This plate closes the back of a twin-spindle gear case and joins the drilling head to the tool's body. Take the drive axis as (0, 0), in mm across and up, and depths from the joint with the case.
1. The case is 46.4 mm wide and reaches from −14 to 38.1 up. Below a height of 11 it narrows, and from −4 down it is 25 mm wide; its top corners are rounded to a 10.5 mm radius. Its gear rooms are 17.8 mm across at (0, 0), 21.8 at (0, 17.2) and 16.2 at (±12.7, 27.58).
2. The body's nose enters at (0, 0) with an M18x1 male thread. The thread also needs room for a lock ring, so the plate may be up to 9 mm thick.
3. Each spindle pushes rearward with up to 445 N through a thrust bearing 15 mm across and 4 mm thick. The spindle's 5 mm tail reaches 4.5 mm deep.
4. The idler's 6 mm pin reaches 6.5 mm deep and pushes with up to 890 N.
5. It comes off for service and must return to the same place. Annual quantity: 1,000.

The tool is held in the hand, and aluminium is strong enough for these loads. I mill the plate from 6061, with all the seats in one set-up because the distance from drive gear to idler depends on them, and anodise it.

At 8 mm thick it gives the M18x1 thread its full depth and leaves room for the lock ring. The thrust bearings sit in pockets 15.3 mm across and 4 mm deep, with 4 mm of floor behind them. A 6 mm hole goes 1.5 mm deeper and clears the spindle's tail by 1 mm.

The idler pin slides into a 6.02 mm hole and ends on a step 6.5 mm deep, so its push goes straight into the plate. That pin also locates the cover. A 4 mm dowel at (17.5, 16) is the second locator, and three M4 screws at (±14, 7) and (0, 33) hold the plate. All four stand outside the gear rooms, with more than 2 mm of metal between.

CAD program (FreeCAD, mm):

```python
"""Gear cover."""

from math import sqrt

import FreeCAD as App
import Part
from FreeCAD import Vector

SNUG = 0.02
HEAD_MODULE, DRIVE_TEETH, IDLER_TEETH, SPINDLE_TEETH = 0.8, 19, 24, 17
SPACING = 25.4  # rivet holes of a 5/16 in two-lug nutplate
IDLER_Z = HEAD_MODULE * (DRIVE_TEETH + IDLER_TEETH) / 2
PILOT_Z = IDLER_Z + sqrt((HEAD_MODULE * (IDLER_TEETH + SPINDLE_TEETH) / 2) ** 2 - (SPACING / 2) ** 2)
IDLER = (0, IDLER_Z)
SPINDLES = [(-SPACING / 2, PILOT_Z), (SPACING / 2, PILOT_Z)]
FINE_THREAD = 18
COVER_L = 8
BAR_LOW = -14
CASE_R, CASE_FOOT, CASE_KNEE, CASE_HIP = 10.5, 12.5, -4, 11
COVER_SCREWS, COVER_PIN = [(-14, 7), (14, 7), (0, 33)], (17.5, 16)
IDLER_PIN = 6
COVER_SEAT = [(15.3, 4), (6, 1.5)]  # steps (diameter, length)
IDLER_SEAT = [(IDLER_PIN + SNUG, 6), (IDLER_PIN - 0.2, 0.5), (3, 1.5)]


def bores(shape, steps, places):
    """Cuts a stepped hole at each place, upwards from z = 0."""
    for x, y in places:
        z = 0
        for d, length in steps:
            shape = shape.cut(Part.makeCylinder(d / 2, length, Vector(x, y, z)))
            z += length
    return shape


def round_corners(shape, heights, radius):
    """Rounds the upright edges that stand at the given heights (y) of the outline."""
    edges = []
    for edge in shape.Edges:
        centre = edge.CenterOfMass
        if abs(centre.z - COVER_L / 2) < 0.01 and any(abs(centre.y - y) < 0.01 for y in heights):
            edges.append(edge)
    return shape.makeFillet(radius, edges)


def case_block():
    wide, top = SPACING / 2 + CASE_R, PILOT_Z + CASE_R
    side = [(CASE_FOOT, BAR_LOW), (CASE_FOOT, CASE_KNEE), (wide, CASE_HIP), (wide, top)]
    points = [Vector(y, z, 0) for y, z in side + [(-y, z) for y, z in side[::-1]]]
    case = Part.Face(Part.makePolygon(points + points[:1])).extrude(Vector(0, 0, COVER_L))
    case = round_corners(case, [top], CASE_R)
    case = round_corners(case, [CASE_KNEE, CASE_HIP], 8)
    return round_corners(case, [BAR_LOW], 2)


cover = case_block()
cover = bores(cover, COVER_SEAT, SPINDLES)
cover = bores(cover, IDLER_SEAT, [IDLER])
for d, places in ((FINE_THREAD, [(0, 0)]), (4 + SNUG, [COVER_PIN]), (4.5, COVER_SCREWS)):
    cover = bores(cover, [(d, COVER_L)], places)

result = cover
Part.show(result)
```
